Carries one steered drive wheel and slides on two upright rods. Datum: steering axis and floor, y along the robot.

- Rods: 16 mm, at y = ±118, in ball bushes fitted from below: 28 mm body, 70 long, 37 mm square flange, four M4 on a 38 mm circle. Springs 33.5 mm across press down at 159 mm. A plate closes the room at 235 mm; travel is 10 up, 15 down.
- Steering housing: 44 mm body, flange seated at 190 mm, four M4 on a 55 mm circle, two 5 mm dowels at (-6.4, ±27.3).
- Motor on top: 13 mm pilot at (0, 54), four M4 at x = -35 and 13, y = 39 and 69. Gears below, up to 185 mm; their guard hangs on 4.2 mm screws at ±(28.4, 40.5).
- A release cam lifts from below at x = -46 to -41, y = 100 or -100.

Loads: 55 N from each spring, 140 N level at the floor. 120 a year.

The housing must sit high, over the gears, while the bushes and springs need their length below the plate at 235 mm. A hat section gives both: a top at 190 mm and feet at 159 mm, bent from 4 mm S235 and zinc plated.

The legs stand at y = ±88, which leaves flat feet round bush and spring. The sheet runs to x = -50 on one side so that the cam finds the foot.

The weakest section is beside the housing's hole, 42 mm of steel. The floor force gives 13 N m there and the springs 6.4 N m, so 19.4 N m ÷ 111 mm³ = 175 MPa, against 235.

Bending alone would not set the bushes parallel. Both feet are therefore faced by 0.5 mm and bored in one set-up afterwards. The motor's pilot hole and the dowel hole beside it are reamed, which fixes the gears' centre distance. The other dowel gets a slot of 5 by 6 mm that points at the first, so the pair cannot bind.

The part in CadQuery (millimetres):

```python
"""Bridge."""

import math
import cadquery as cq

SIDES = (-1, 1)
CLEAR = {3: 3.4, 4: 4.5, 5: 5.5, 6: 6.6, 8: 9.0}
MODULE = 1.5
GEAR_TEETH = 54
PINION_TEETH = 18
STEER_TURN = 93
DOWEL_D = 5
DOWEL_R = 28
DOWEL_SLOT_L = 6
PINION_Y = MODULE * (GEAR_TEETH + PINION_TEETH) / 2
BRIDGE_T, BRIDGE_TOP, BRIDGE_FOOT, BRIDGE_X, BRIDGE_LEG, BRIDGE_END = 4, 190, 159, (-50, 36), 88, 138
HOUSING_D = 44
HOUSING_BOLTS = 55
MOTOR_BOSS = 13
STEER_HOLES = [(x, s * 15) for x in (-35, 13) for s in SIDES]
ROD_Y = 118
FOOT_SKIM = 0.5
BALL_BUSH_D = 28
BALL_BOLTS = 38
FOOT_FACE = BRIDGE_FOOT - BRIDGE_T + FOOT_SKIM


def sin(degrees):
    return math.sin(math.radians(degrees))


def cos(degrees):
    return math.cos(math.radians(degrees))


def bolt_circle(d, count, first=45, about=(0, 0)):
    return [(about[0] + d / 2 * cos(first + 360 * k / count), about[1] + d / 2 * sin(first + 360 * k / count)) for k in range(count)]


STEER_BOLTS = [(x, PINION_Y + y) for x, y in STEER_HOLES]
BRIDGE_BUSHES = [(0, s * ROD_Y) for s in SIDES]
BALL_SCREWS = [screw for at in BRIDGE_BUSHES for screw in bolt_circle(BALL_BOLTS, 4, about=at)]
DOWEL_TURN = STEER_TURN + 2 * math.degrees(math.asin(DOWEL_D / 2 / DOWEL_R))
STOP_DOWELS = [(DOWEL_R * cos(DOWEL_TURN), s * DOWEL_R * sin(DOWEL_TURN)) for s in SIDES]
GUARD_SCREWS = bolt_circle(99, 2, 55)


def bent_bridge():
    """The bent sheet: a hat section with its feet out to the sides."""
    leg_in, leg_out = BRIDGE_LEG - BRIDGE_T / 2, BRIDGE_LEG + BRIDGE_T / 2
    half = [
        (leg_in, BRIDGE_TOP - BRIDGE_T),
        (leg_in, BRIDGE_FOOT - BRIDGE_T),
        (BRIDGE_END, BRIDGE_FOOT - BRIDGE_T),
        (BRIDGE_END, BRIDGE_FOOT),
        (leg_out, BRIDGE_FOOT),
        (leg_out, BRIDGE_TOP),
    ]
    inside = [half[0], half[4]]
    outside = [half[1], half[5]]

    def corners(places):
        return lambda e: (round(abs(e.Center().y), 3), round(e.Center().z, 3)) in places

    return (
        cq.Workplane("YZ", origin=(BRIDGE_X[0], 0, 0))
        .polyline(half + [(-y, z) for y, z in reversed(half)])
        .close()
        .extrude(BRIDGE_X[1] - BRIDGE_X[0])
        .edges("|X")
        .filter(corners(inside))
        .fillet(BRIDGE_T)
        .edges("|X")
        .filter(corners(outside))
        .fillet(2 * BRIDGE_T)
    )


# both feet are faced and bored in one set-up, so that the bushes stand parallel
skim = cq.Workplane("XY", origin=(0, 0, FOOT_FACE)).rect(300, 300).extrude(-BRIDGE_T)

bridge = (
    bent_bridge()
    .cut(skim)
    .faces(">Z")
    .workplane(origin=(0, 0, BRIDGE_TOP))
    .pushPoints([(0, 0)])
    .hole(HOUSING_D + 0.3)
    .pushPoints(bolt_circle(HOUSING_BOLTS, 4))
    .hole(4)
    .pushPoints([(0, PINION_Y)])  # with the housing's dowels it sets the gears' centres
    .hole(MOTOR_BOSS)
    .pushPoints(STEER_BOLTS + GUARD_SCREWS)
    .hole(CLEAR[4])
    .pushPoints(STOP_DOWELS[1:])
    .hole(DOWEL_D)
    .pushPoints(BRIDGE_BUSHES)
    .hole(BALL_BUSH_D)
    .pushPoints(BALL_SCREWS)
    .hole(4)
    .pushPoints(STOP_DOWELS[:1])  # the slot points at the other dowel, which has a round hole beside the pinion
    .slot2D(DOWEL_SLOT_L, DOWEL_D, 90)
    .cutBlind(-BRIDGE_T)
)

result = bridge
```
